An encoder rides on the end of a motor shaft, and its body must be kept from turning without being forced out of line; one such link goes into each of 6,000 motors a year. About the shaft axis, the encoder body has two M3 threads at (±16, 0), each with a 1 mm spacer, 6 mm across, that holds the body's 50 mm face off the link, and the motor frame two M3 posts, 8 mm across, at (0, ±34), with all seats level within 0.5 mm along the shaft; a 14 mm shaft passes through the middle. The link must allow 0.6 mm of movement along the shaft either way and 0.1 mm across it, with no more than about 10 N on the encoder's bearings, at 110 °C; plugs on both sides leave it 56 mm along x.

The link must be stiff in rotation and soft in every other direction, without joints that wear or rattle. A flat plate of hard 301 strip, 0.3 mm thick, does this with slots alone, and one die stamps it.

Each of the four screw pads hangs on two leaves, 1.2 mm wide and 16 mm long. The post leaves lie along x and give in y; the encoder leaves lie along y and give in x. Torque pulls and pushes them lengthwise, where they are stiff.

By the beam formula a leaf has 12 x 190,000 x 0.0432 / 16³ = 24 N/mm, so four give 96 N/mm, and somewhat less as their roots flex. A shift of 0.1 mm then costs under 10 N. Along the shaft the leaves bend across their 0.3 mm and give far more easily.

The plate is 44 mm wide, and its 17 mm hole clears the shaft by 1.5 mm all round.

The model, in build123d:

```python
"""Encoder tether. The posts' leaves give along Y, the encoder's along X, and all along the shaft; torque loads them lengthwise."""

from build123d import *

ENCODER_SCREW_R = 16
TETHER_T = 0.3
TETHER_BORE = 17
TETHER_R = 34
TETHER_X, TETHER_Y, TETHER_PAD = 22, 25, 3.5  # half the plate's width and height, and half a screw pad's width
LEAF_W, LEAF_L, LEAF_SLOT = 1.2, 16, 1.5  # 80 N/mm across the shaft either way, 1400 N m/rad about it
CLEARANCE = {3: 3.4, 4: 4.5, 5: 5.5}
TETHER_POSTS = [(0, TETHER_R), (0, -TETHER_R)]
ENCODER_SCREWS = [(ENCODER_SCREW_R, 0), (-ENCODER_SCREW_R, 0)]


def outline(corners, plane=Plane.XY):
    """A sketch through corners (x, y) or (x, y, radius)."""
    with BuildSketch() as sketch:
        with BuildLine():
            Polyline(*[c[:2] for c in corners], close=True)
        make_face()
        for corner in corners:
            if len(corner) > 2:
                fillet(sketch.vertices().sort_by_distance((*corner[:2], 0))[0], corner[2])
    face = sketch.face()
    return plane * (face if face.normal_at().Z > 0 else -face)


def both_sides(corners):
    return corners + [(-c[0], *c[1:]) for c in reversed(corners)]


def top_and_bottom(corners):
    return [(c[0], -c[1], *c[2:]) for c in reversed(corners)] + corners


def tether_corners():
    """The tether's plate, with an ear for each post."""
    return both_sides(top_and_bottom([(TETHER_X, TETHER_Y, 1.5), (TETHER_PAD, TETHER_Y, 0.6), (TETHER_PAD, TETHER_R + TETHER_PAD, 3)]))


def tether_slots():
    """Four slots, each of which frees a screw pad on two leaves along the plate's edge."""
    end, r = TETHER_PAD + LEAF_L, 0.6
    top, side, pad = TETHER_Y - LEAF_W, TETHER_X - LEAF_W, ENCODER_SCREW_R - TETHER_PAD
    for_post = both_sides([(end, top - LEAF_SLOT, r), (end, top, r)])
    for_encoder = top_and_bottom([(pad, TETHER_PAD, 3), (side, TETHER_PAD, r), (side, end, r), (side - LEAF_SLOT, end, r), (pad - LEAF_SLOT, TETHER_PAD, 3)])
    return [[(way * x, way * y, radius) for x, y, radius in slot] for slot in (for_post, for_encoder) for way in (1, -1)]


with BuildPart() as tether:
    extrude(outline(tether_corners()), TETHER_T)
    for slot in tether_slots():
        extrude(outline(slot), TETHER_T, mode=Mode.SUBTRACT)
    Hole(TETHER_BORE / 2)
    with Locations(*TETHER_POSTS, *ENCODER_SCREWS):
        Hole(CLEARANCE[3] / 2)

result = tether.part
```
